Design the fixed pin on which a belt drive's idler wheel turns. Each machine has three drives, so 900 pins are needed a year.

Heights are from the floor of the groove in which the wheel runs.
- The plate is 5 mm thick under the groove and has an 8 mm hole; its back is accessible.
- The wheel runs on two ball bearings, 5 x 13 x 4 mm, with a spacer between their inner rings. The set reaches from 3.5 to 19.25 mm.
- The wheel's lower face is 0.75 mm up. Below the first bearing it has a 13 mm recess.
- The belt's centre line is 10 mm up. It pulls sideways with 210 N at rest and up to 420 N when the motor pulls its hardest.
- A moving plate passes 23 mm up.
- The wheel must come off with the pin left in place.

The pin stands out from one side of the plate, so bending at the bearing seat decides. There 420 N acts 6.5 mm above the shoulder: 2.73 N m on a 4.99 mm diameter gives 224 MPa. Quenched and tempered 42CrMo4 carries that with a margin, even at a sharp shoulder.

A 7.98 mm spigot places the pin in the plate. It ends 0.4 mm short of the plate's back, so the nut on the M6 thread clamps the plate and not the spigot. A 12 mm washer, 1.6 mm thick, goes under the nut, which alone would hardly overlap the 8 mm hole's edge. The 12 mm collar is 2 mm high and fits inside the wheel's recess. Its two flats, 10 mm apart, hold the pin while the nut is tightened.

A 7 mm shoulder touches only the inner ring. Above the bearings, a 4 mm groove takes an E-clip, which frees the wheel. The top ends at 21.8 mm, under the moving plate.

The pin is turned, its flats are milled, and it is blackened.

The model, in OpenSCAD:

```openscad
// Idler pin. z = 0 is the groove's floor. A nut behind the plate draws the collar down; the bearings' inner rings slide on.

$fn = 96;
eps = 0.01;

PLATE = 12;
PULLEY_WIDTH = 18.5;
GROOVE_DEEP = 7;
BELT_Z = 3;
PULLEY_Z = BELT_Z - PULLEY_WIDTH / 2;
IDLER_BEARING = [5, 13, 4];
IDLER_RECESS = 2.75;
PIN_SPIGOT = 8;
PIN_PLAY = 0.02;
PIN_COLLAR = 12;
PIN_FLATS = 10;
PIN_SHOULDER = 7;
PIN_THREAD = 6;
PIN_STUB = 10;
PIN_WASHER = 1.6;
CLIP_GROOVE = 4;  // DIN 6799
CLIP_THICK = 0.7;

// Revolves the profile through [diameter, z] points about z.
module turned(points) {
    rotate_extrude()
        polygon([for (p = points) [p[0] / 2, p[1]]]);
}

BEARING_Z = [PULLEY_Z + IDLER_RECESS, PULLEY_Z + PULLEY_WIDTH - IDLER_BEARING[2]];
CLIP_Z = BEARING_Z[1] + IDLER_BEARING[2] + 0.15;
PIN_FOOT = GROOVE_DEEP - PLATE;
PIN_TOP = CLIP_Z + GROOVE_DEEP + 2.4;

spigot = PIN_SPIGOT - PIN_PLAY;
seat = IDLER_BEARING[0] - PIN_PLAY / 2;
relief = PIN_THREAD - 1.4;
step = PIN_FOOT + 0.4;
run_out = PIN_FOOT - PIN_WASHER;
end = PIN_FOOT - PIN_STUB;
shoulder = BEARING_Z[0] + GROOVE_DEEP;
clip = CLIP_Z + GROOVE_DEEP;

module pin() {
    difference() {
        turned([
            [0, end], [relief, end], [PIN_THREAD, end + 0.7], [PIN_THREAD, run_out],
            [relief, run_out], [relief, step],
            [spigot - 0.8, step], [spigot, step + 0.4], [spigot, 0],
            [PIN_COLLAR, 0], [PIN_COLLAR, 2],
            [PIN_SHOULDER, 2], [PIN_SHOULDER, shoulder],
            [seat, shoulder], [seat, clip],
            [CLIP_GROOVE, clip], [CLIP_GROOVE, clip + CLIP_THICK + 0.1],
            [seat, clip + CLIP_THICK + 0.1], [seat, PIN_TOP - 0.4],
            [seat - 0.8, PIN_TOP], [0, PIN_TOP]
        ]);
        for (way = [0, 1])
            mirror([0, way, 0])
                translate([-PIN_COLLAR, PIN_FLATS / 2, -eps])
                    cube([2 * PIN_COLLAR, PIN_COLLAR, 2 + 2 * eps]);
    }
}

pin();
```
